Coolant reaches the grinding wheel through an upright pipe beside the guard. As the wheel wears from 350 to 300 mm, the operator raises pipe and nozzle by 25, by hand and without tools. This part guides the pipe and holds it.

Positions are from the spindle's axis.

- The guard's right wall is steel, its outside at 200.
- The pipe is stainless, 20 outside with a 2.5 wall. Its axis is at 230, in the wheel's middle plane.
- The pipe reaches from 130 below to 125 above the axis; the top 14 are threaded for the tap.

Pipe, nozzle and tap weigh about 1 kg, and a hose pulls on top. At 40 l/min the jets push back with 0.67 kg/s × 6.8 m/s = 4.5 N, some 147 below the axis. The place is always wet. Please plan for 60 a year.

A solid block with one hole and one hand screw is the simplest clamp that still guides the pipe while it is loose. I mill it from S235, so that it can be welded to the guard's wall and painted with it.

The block is 52 × 32 × 40. Its bore of 20.2 lets the pipe slide with 0.2 of play. A coat of paint 0.08 thick would take 0.16 of that, so bore and thread are masked before painting, and greased with waterproof grease against rust. At 40 high, twice the pipe's diameter, it keeps the pipe upright against the jets' push. The bore lies 30 from the welded face, which puts the pipe at 230, and 5.9 of wall remain on each side of it.

An M8 thread enters from the outer face, where a hand can reach it, and runs through 11.9 of steel into the bore. A knob screw there presses the pipe against the far wall.

The clamp's middle is 31 above the axis. When the pipe is raised by 25, the clamp still grips plain tube, well below the thread.

The model, in build123d:

```python
"""Pipe clamp. The origin lies on the pipe's axis at the clamp's mid-height, 230 to the right of the spindle's axis and 31 above it; z points up."""

from typing import NamedTuple
from build123d import *

LEFT = (-1, 0, 0)
UP = (0, 0, 1)
CUT = Mode.SUBTRACT
LOW = (Align.CENTER, Align.CENTER, Align.MIN)
PITCH = {4: 0.7, 5: 0.8, 6: 1, 8: 1.25, 10: 1.5, 12: 1.75, 16: 2, 20: 2.5, 24: 3}
G_QUARTER, G_HALF, G_THREE_QUARTERS = 13.16, 20.96, 26.44  # ISO 228 pipe threads
PITCH |= {G_QUARTER: 1.337, G_HALF: 1.814, G_THREE_QUARTERS: 1.814}


class Holes(NamedTuple):
    """Like holes from `mouths` along `way`; with a `pitch` they are tapped, right through or `thread` deep."""
    mouths: list
    way: tuple
    d: float
    depth: float
    pitch: float = 0
    thread: float = 0


def aim(at, way):
    return Plane(at, z_dir=way).location


GUARD_X = 200
PIPE_X = 230
PIPE_D = 20
PIPE_KNOB_HOLE = Holes([(22, 0, 0)], LEFT, 8, 22, PITCH[8])


def block(x0, x1, y0, y1, z0, z1, mode=Mode.ADD):
    with Locations(((x0 + x1) / 2, (y0 + y1) / 2, (z0 + z1) / 2)):
        Box(abs(x1 - x0), abs(y1 - y0), abs(z1 - z0), mode=mode)


def rounds(points, way, d, length, mode=Mode.ADD):
    with Locations(*[aim(p, way) for p in points]):
        Cylinder(d / 2, length, align=LOW, mode=mode)


def bore(d, z0, z1):
    rounds([(0, 0, z0)], UP, d, z1 - z0, CUT)


def drill(*patterns):
    for holes in patterns:
        if holes.thread:
            rounds(holes.mouths, holes.way, holes.d - holes.pitch, holes.depth, CUT)
        rounds(holes.mouths, holes.way, holes.d, holes.thread or holes.depth, CUT)


with BuildPart() as clamp:
    block(GUARD_X - PIPE_X, 22, -16, 16, -20, 20)
    bore(PIPE_D + 0.2, -20, 20)
    drill(PIPE_KNOB_HOLE)

result = clamp.part
```
